A motion sensor rides on the wearer's shoe in a small two-part case. This part is the half that lies on the shoe. The datum is the centre of the joint between the halves, x toward the lead, z up.

- The lid is an oval, 62 × 46 mm, with a 2 mm wall.
- The circuit board, 46 × 34 mm, is centred at x -3 with its underside on the joint. Solder tails need 3 mm below it.
- Two 2.2 mm tapping screws come from below at x -20 and x 14, y 0. They pass through the board into the lid.
- The lead enters at x 31, with its axis in the joint. Its rubber boot has a neck 6 mm across and 2.4 mm long between 8 mm collars.
- A 30 N tug on the lead must not reach the plug.
- Depth free below the joint: 10 mm. Nothing may stick out toward the shoe.
- Drips and street dirt; IP22.
- 200 needed each year.

The half follows the lid's 62 × 46 mm oval and is 7 mm deep, with a 2 mm floor and walls. That leaves 5 mm under the board. PA12 is sintered, since bosses, lips and the lead's entry then need no mould.

Two 8 mm bosses rise to the joint and carry the board, which the screws clamp against the lid. Their 5 mm counterbores leave 2 mm under the board, so the screw heads end about 3 mm inside the face that lies on the shoe. That face has a 3 mm edge radius.

The lead's entry is half of a 5.4 mm hole. Closing the case squeezes the boot's 6 mm neck onto the lead, and the boot's collars hold on the 2 mm wall. The grip is estimated at 37 N and is to be tested.

Along each straight side a lip, 16 mm long and 1.3 mm thick, stands 1.5 mm above the joint. It locates the lid with 0.3 mm of play and covers the gap there.

The model, in CadQuery:

```python
"""Pod base. The origin is the centre of the face that lies on the shoe, 7 mm below the brief's datum; the axes point the same way."""

import cadquery as cq

SIDES = (1, -1)
PRINT_GAP = 0.3
POD_L = 62
POD_W = 46
POD_SPLIT = 7
CLAM_WALL = 2
POD_SCREWS = [(-20, 0), (14, 0)]
BOOT_NECK = 6
BOOT_SQUEEZE = 0.6


def stadium(length, width, z_low, z_high, edge):
    return (
        cq.Workplane("XY", origin=(0, 0, z_low))
        .slot2D(length, width)
        .extrude(z_high - z_low)
        .faces("<Z")
        .edges()
        .fillet(edge)
    )


def rod(d, z0, z1, at):
    return cq.Workplane("XY", origin=(0, 0, z0)).pushPoints(at).circle(d / 2).extrude(z1 - z0)


def rails(length, width, y, z0, z1):
    return (
        cq.Workplane("XY", origin=(0, 0, z0))
        .pushPoints([(0, side * y) for side in SIDES])
        .box(length, width, z1 - z0, centered=(True, True, False))
    )


def clam_half(length, width, z_open, edge, screws, screw_d):
    """The lower half has a lip and sunk screw heads."""
    floor = CLAM_WALL
    room = stadium(length - 2 * CLAM_WALL, width - 2 * CLAM_WALL, floor, z_open, edge - CLAM_WALL)
    boot = (
        cq.Workplane("YZ", origin=(length / 2 - CLAM_WALL - 1, 0, z_open))
        .circle((BOOT_NECK - BOOT_SQUEEZE) / 2)
        .extrude(CLAM_WALL + 2)
    )
    lip_y = width / 2 - CLAM_WALL - 0.65 - PRINT_GAP
    return (
        stadium(length, width, 0, z_open, edge)
        .cut(room)
        .union(rod(2 * screw_d + 3.6, floor - 1, z_open, screws))
        .cut(rod(screw_d + 0.4, 0, z_open, screws))
        .cut(rod(2 * screw_d + 0.6, 0, z_open - 2, screws))
        .union(rails(length - width, 1.3, lip_y, z_open - 2, z_open + 1.5))
        .union(rails(length - width, 2, width / 2 - CLAM_WALL, z_open - 2, z_open))
        .cut(boot)
    )


result = clam_half(POD_L, POD_W, POD_SPLIT, 3, POD_SCREWS, 2.2)
```
